A sweeper's front brush arm turns about an upright 25 mm post, and this part joins post, arm and swing actuator. Take the post's axis as datum. The actuator's 12 mm pin lies 75 mm to one side, in a fork with a 16 mm gap, and pushes with up to 2 kN. On the other side, 59 to 75 mm out, a fixed stop must be met when the arm points straight ahead; its face is then 15 mm ahead of the axis. A bronze bush flange, 42 mm across, runs on the top face. The arm's two 6 mm cheeks, 16 mm apart, are joined underneath from 44 mm behind the axis to 24 mm ahead. Grit and spray are constant. Make 400 a year.

One flat plate can be lever, stop and thrust face at once. It is S235, 15 mm thick to suit the actuator's 16 mm fork, and laser-cut with reamed holes; post and cheeks are welded to it.

The lever's neck is about 25 mm wide. At 2 kN and 43 mm from the pin it sees 86 Nm / 1,560 mm³ = 55 MPa. Opposite the lever, a horn reaches 81 mm out, and its front edge lies 15 mm ahead of the axis, so it meets the stop flat when the arm is straight. Beside the bush flange, whose radius is 21 mm, the plate extends at least 24 mm to each side, and it reaches 26 mm ahead and 48 mm behind, which supports the flange and covers the cheeks' full length for welding. Turned over, the plate serves the other arm.

CAD program (CadQuery, mm):

```python
"""Turret."""

import cadquery as cq

LUG = 15
POST_D = 25
PIN_HOLE = 12.2
EYE_R = 15
SWING_LEVER = 75

# the corners of the outline, each with its radius as a third number
horn = [(26, 22, 8), (EYE_R, 32, 8), (EYE_R, SWING_LEVER + 6, 6), (-8, SWING_LEVER + 6, 6), (-EYE_R, 24, 8)]
lever = [(-10, -32, 8), (-EYE_R, -SWING_LEVER - EYE_R, 14), (EYE_R, -SWING_LEVER - EYE_R, 14), (EYE_R, -32, 8), (26, -22, 8)]
outline = [*horn, (-48, 24, 12), (-48, -20, 8), *lever]

part = (
    cq.Workplane("XY")
    .workplane(offset=-LUG / 2)
    .polyline([(x, y) for x, y, r in outline])
    .close()
    .moveTo(0, 0)
    .circle(POST_D / 2)
    .moveTo(0, -SWING_LEVER)
    .circle(PIN_HOLE / 2)
    .extrude(LUG)
)

for x, y, r in outline:
    part = part.edges(cq.selectors.NearestToPointSelector((x, y, 0))).fillet(r)

result = part
```
